- Job: carry both seals of a 10 mm air piston and clamp its magnet against the front half.
- Datum: the face on the magnet; z runs rearward.
- Magnet: 8 mm outside, 3 mm hole.
- Guide band round the magnet: 8.24 mm bore, reaching to z = 0.6.
- Rod: a 2.86 mm spigot to z = 1.7, then M2.5 with full thread from z = 3.0 to 8.7.
- Seals: two U-cups, 10 x 6 x 2.2 mm, one for each direction, stretched on from the ends.
- Rubber buffer ring on the rear face: 5.5 mm bore, 8.5 outside, 2 thick.
- Load: 10 bar; 317 N along the rod at a stop.
- Metal must not touch the bore. Every millimetre of length makes the slide longer.
- Quantity: 3,000 a year.

Seals, thread and magnet seat must share one axis, so the part is turned from 6061-T6 bar with its boss, grooves, pilot and thread cut in one chucking.

An 8.2 mm boss, 0.7 mm long, bears on the magnet and carries the band. The lands are 9.5 mm, 0.25 mm clear of the bore. They are only 0.8 mm wide, to save length. The grooves are 6 mm at the bottom and 2.4 mm wide, which leaves the cups 0.2 mm end play.

A 2.9 mm pilot, 2.8 mm deep, centres the part on the spigot; the M2.5 thread behind it clamps the stack. The thinnest ring lies between the first groove and the pilot: 317/(0.785 x (6² - 2.9²)) = 15 MPa. The weakest place is the rear land, because the buffer presses on it outside the groove's floor. With all 317 N midway between that floor and the buffer's rim, 0.625 mm out, the land bends at 317 x 0.625/(3.14 x 6 x 0.8²/6) = 99 MPa. 6061-T6 yields at about 275 MPa, but the blow comes at every stroke, so fatigue sets the limit. The stress swings by 50 MPa about a mean of 50, where 6061-T6 bears a swing of about 97 x (1 - 50/310) = 81 MPa for 500 million strokes. So 0.8 mm holds, but the land can't be made much thinner: at 0.65 mm the margin is gone.

A 5.5 mm hub, 1 mm high, centres the buffer for bonding and lengthens the thread. The whole part is 8.9 mm long.

The model, in build123d:

```python
"""Rear piston half. Carries both seals; tapped M2.5 and sealed with thread lock, it clamps the stack."""

import math
from build123d import *

BORE = 10
DRILL_POINT = 140
TAP_MOUTH = 0.25  # countersink beyond the thread
EDGE = 0.3  # broken edges
SPIGOT_M = 2.5
SPIGOT_HOLE = 2.9
PILOT_DEPTH, PILOT_DRILL_D, PILOT_DRILL_DEPTH = 2.8, 2.7, 3.3  # centres the rear half on the spigot
PISTON_D = 9.5
LAND = 0.8
HUB_D, HUB_L = 5.5, 1  # carries a pad
BOSS_D, BOSS_L = 8.2, 0.7  # clamps the magnet and carries the wear band
BAND_EDGE = 0.15
SEAL_BORE = 6
SEAL_GROOVE_W = 2.4
GROOVE_ZS = [BOSS_L + LAND + k * (SEAL_GROOVE_W + LAND) for k in range(2)]
REAR_HALF_L = GROOVE_ZS[-1] + SEAL_GROOVE_W + LAND
UP = (Align.CENTER, Align.CENTER, Align.MIN)
DOWN = (Align.CENTER, Align.CENTER, Align.MAX)


def point_of(d):
    """Length of a drill's point."""
    return d / 2 / math.tan(math.radians(DRILL_POINT / 2))


def hole(*steps, mouth=0.0, flat=False):
    """A hole down from z = 0 in steps of (diameter, depth); each step ends in the drill's point unless flat."""
    outline, depth_before = [(0, 0), (steps[0][0] / 2 + mouth, 0)], mouth
    for k, ((d, depth), (d_next, _)) in enumerate(zip(steps, [*steps[1:], (0, 0)])):
        if k or mouth:
            outline.append((d / 2, -depth_before))
        outline.append((d / 2, -depth))
        depth_before = depth + (0 if flat else point_of(d - d_next))
    with BuildPart() as room:
        with BuildSketch(Plane.XZ):
            Polygon(*outline, (0, -depth_before), align=None)
        revolve(axis=Axis.Z)
    return room.part


def facing(normal, *points):
    """Places on a face, for holes that enter it."""
    return Locations(*[Plane(point, z_dir=normal) for point in points])


def rims(part, radius, z):
    """The circular edges of that radius at that height."""
    return [e for e in part.edges().filter_by(GeomType.CIRCLE) if abs(e.radius - radius) < 1e-4 and abs(e.arc_center.Z - z) < 1e-4]


def piston_half(length):
    """Along z from the face that bears on the magnet."""
    with BuildPart() as half:
        Cylinder(BOSS_D / 2, BOSS_L, align=UP)
        with Locations((0, 0, length)):
            Cylinder(PISTON_D / 2, length - BOSS_L, align=DOWN)
            Cylinder(HUB_D / 2, HUB_L, align=UP)
        chamfer(rims(half, PISTON_D / 2, length) + rims(half, HUB_D / 2, length + HUB_L), EDGE)
        chamfer(rims(half, BOSS_D / 2, 0), BAND_EDGE)
    return half.part


def ring(outside, inside, length):
    with BuildPart() as part:
        with BuildSketch():
            Circle(outside / 2)
            Circle(inside / 2, mode=Mode.SUBTRACT)
        extrude(amount=length)
    return part.part


with BuildPart() as half:
    add(piston_half(REAR_HALF_L))
    with Locations(*[(0, 0, z) for z in GROOVE_ZS]):
        add(ring(BORE, SEAL_BORE, SEAL_GROOVE_W), mode=Mode.SUBTRACT)
    with facing((0, 0, -1), (0, 0, 0)):
        add(hole((SPIGOT_HOLE, PILOT_DEPTH), mouth=TAP_MOUTH, flat=True), mode=Mode.SUBTRACT)
        add(hole((PILOT_DRILL_D, PILOT_DRILL_DEPTH), (SPIGOT_M, REAR_HALF_L + HUB_L)), mode=Mode.SUBTRACT)

result = half.part
```
